Design the turning flange of a robot joint, to which the customer's link is bolted. Datum: its front face, z rearward.

- Link: twelve M2 screws on a 26 mm circle; 20 mm H7 pilot, 3 mm long.
- Lip seal for a Ø34 shaft, z 2.7 to 5.2, in a housing mouth of Ø35 from z 1.5.
- Bearing inner ring, 30 bore, z 5.3 to 10.3, clamped from behind by a plate that is bolted to the flange. The plate's Ø29.8 hub reaches 0.45 mm into the ring and seats on the flange; its lip nips the ring by 0.05 mm through a shim.
- Gear cup on that plate: Ø11 bore, z 11.3 to 13.3, centred by the flange. Ten M2.5 screws and two Ø2.5 dowels (at 0 and 180°) on 18.5 mm, every 30°; the screws reach forward to z 6.1, at 2.4 kN each.
- Sensor shaft from the front: Ø15 head, 0.8 thick; Ø11 neck with an O-ring, to z 6.8; M6 x 0.75 thread, z 8.1 to 13.4.

Peak torque is 16 Nm and tilt 20 Nm. 1,500 a year.

Everything here is round and must run true to the bearing, so the flange is turned from 7075, with seal land, bearing seat and spigot in one chucking. Hard anodising gives the seal's lip a surface that wears slowly.

A shoulder of Ø34 stops the bearing ring. The rear face lies at z 9.85, 0.45 mm short of the ring's end, which makes room for the clamping plate's hub. The plate's lip presses on the ring first, through the shim; after 0.05 mm more the hub sits tight on the rear face, which takes the rest of the screws' force. From there a spigot, 0.005 mm under 11 mm, runs through the plate and centres the gear cup.

The front recess is 4 mm deep: 0.8 for the sensor shaft's head and 3.2 for the link's pilot. The M2.5 threads engage over 3.75 mm, 1.5 diameters. Their flat-bottomed holes end 0.7 mm behind the recess floor, so no grease gets through. I turn the M2 pattern by 15° against them, which leaves 2.5 mm of metal between the holes.

The part in CadQuery (millimetres):

```python
"""Output flange."""

import math
import cadquery as cq

FLANGE_RISE = 1.5
EDGE, LEAD_IN, SEAM = 0.2, 0.3, 0.1
M2 = (2, 0.4, 1.6, 6.2, 7.2)
M2_5 = (2.5, 0.45, 2.05, 4.45, 5.15)
M2_SHORT = (*M2[:3], 4.4, 5.1)
DRILL_POINT = 118
CUP_DOWEL_D = 2.5
DOWEL_DEPTH, DOWEL_DRILLED, REAMING_STOCK = 3.1, 3.8, 0.2
PILOT_PLAY = 0.005  # grade 6 transition fits, each turned in one chucking with its bearing seat
DOWEL_GRIP = 0.02
SEAT_PLAY = 0.005
ROLLER_BORE = 30
ROLLER_W = 5
SEAL_BORE = 34
ROLLER_AT = 3.8
ROLLER_END = ROLLER_AT + ROLLER_W
FLANGE_D, FLANGE_STEP = 32.5, 0.9
RECESS_D, RECESS_DEPTH = 20, 4  # H7 pilot for the driven link
OUTPUT_PCD, OUTPUT_COUNT, OUTPUT_START = 26, 12, 15
NECK_D = 11
NECK_BORE_END = 7.1
SHAFT_THREAD_D = 6
SPIGOT_D, SPIGOT_L = 11, 3.55
CLAMP_SUNK = 0.45
FLANGE_L = FLANGE_RISE + ROLLER_END - CLAMP_SUNK
CUP_PCD, CUP_PLACES = 18.5, 12  # ten screws and two dowels


def on_circle(pcd, angles):
    """Points (x, y) at these angles."""
    return [(pcd / 2 * math.cos(a), pcd / 2 * math.sin(a)) for a in map(math.radians, angles)]


def bolt_circle(pcd, count, start=0):
    """Evenly spaced points (x, y)."""
    return on_circle(pcd, [start + 360 * k / count for k in range(count)])


OUTPUT_HOLES = bolt_circle(OUTPUT_PCD, OUTPUT_COUNT, OUTPUT_START)
CUP_PATTERN = bolt_circle(CUP_PCD, CUP_PLACES)
CUP_DOWELS = CUP_PATTERN[::CUP_PLACES // 2]
CUP_HOLES = [place for place in CUP_PATTERN if place not in CUP_DOWELS]


def chamfered(outline):
    """The outline's points (diameter, z), with each chamfer as its two ends."""
    points = []
    for k, (d, z, *size) in enumerate(outline):
        if not size:
            points.append((d, z))
            continue
        for other in (outline[k - 1], outline[(k + 1) % len(outline)]):
            share = size[0] / math.hypot((other[0] - d) / 2, other[1] - z)
            points.append((d + (other[0] - d) * share, z + (other[1] - z) * share))
    return points


def half_section(outside, bore):
    """The wire to revolve. Outside and bore both run from front to rear."""
    return cq.Workplane("XZ").polyline([(d / 2, z) for d, z in chamfered(outside + bore[::-1])]).close()


def blind_holes(points, z, way, d, depth, drill, drilled, pointed=True):
    """What a drill, and a tap or reamer after it, take out of the face at z; way is 1 toward the rear."""
    tip = drill / 2 / math.tan(math.radians(DRILL_POINT / 2)) if pointed else 0
    steps = [(0, 0), (d, 0), (d, depth), (drill, depth), (drill, drilled), (0, drilled + tip)]
    hole = (
        cq.Workplane("XZ")
        .polyline([(across / 2, way * deep) for across, deep in steps])
        .close()
        .revolve(360, (0, 0, 0), (0, 1, 0))
        .val()
    )
    return cq.Workplane("XY", origin=(0, 0, z)).pushPoints(points).eachpoint(lambda place: hole.moved(place), True)


def tapped_holes(points, z, way, thread, pointed=True):
    d, _, drill, depth, drilled = thread
    return blind_holes(points, z, way, d, depth, drill, drilled, pointed)


def dowel_holes(points, z, way, d):
    return blind_holes(points, z, way, d, DOWEL_DEPTH, round(d - REAMING_STOCK, 1), DOWEL_DRILLED)


FLANGE_FRONT = [(FLANGE_D, 0, EDGE), (FLANGE_D, FLANGE_STEP), (SEAL_BORE, FLANGE_STEP, SEAM)]
FLANGE_REAR = [(SEAL_BORE, FLANGE_RISE + ROLLER_AT, LEAD_IN), (ROLLER_BORE - SEAT_PLAY, FLANGE_RISE + ROLLER_AT), (ROLLER_BORE - SEAT_PLAY, FLANGE_L, LEAD_IN),
               (SPIGOT_D - PILOT_PLAY, FLANGE_L), (SPIGOT_D - PILOT_PLAY, FLANGE_L + SPIGOT_L, LEAD_IN)]
FLANGE_RECESS = [(RECESS_D, 0, EDGE), (RECESS_D, RECESS_DEPTH), (NECK_D, RECESS_DEPTH, 0.5), (NECK_D, NECK_BORE_END)]

result = (
    half_section(FLANGE_FRONT + FLANGE_REAR, FLANGE_RECESS + [(SHAFT_THREAD_D, NECK_BORE_END), (SHAFT_THREAD_D, FLANGE_L + SPIGOT_L)])
    .revolve(360, (0, 0, 0), (0, 1, 0))
    .cut(tapped_holes(OUTPUT_HOLES, 0, 1, M2_SHORT))  # the link's twelve 12.9 screws hold 50 Nm by friction
    .cut(tapped_holes(CUP_HOLES, FLANGE_L, -1, M2_5, pointed=False))
    .cut(dowel_holes(CUP_DOWELS, FLANGE_L, -1, CUP_DOWEL_D - DOWEL_GRIP))
)
```
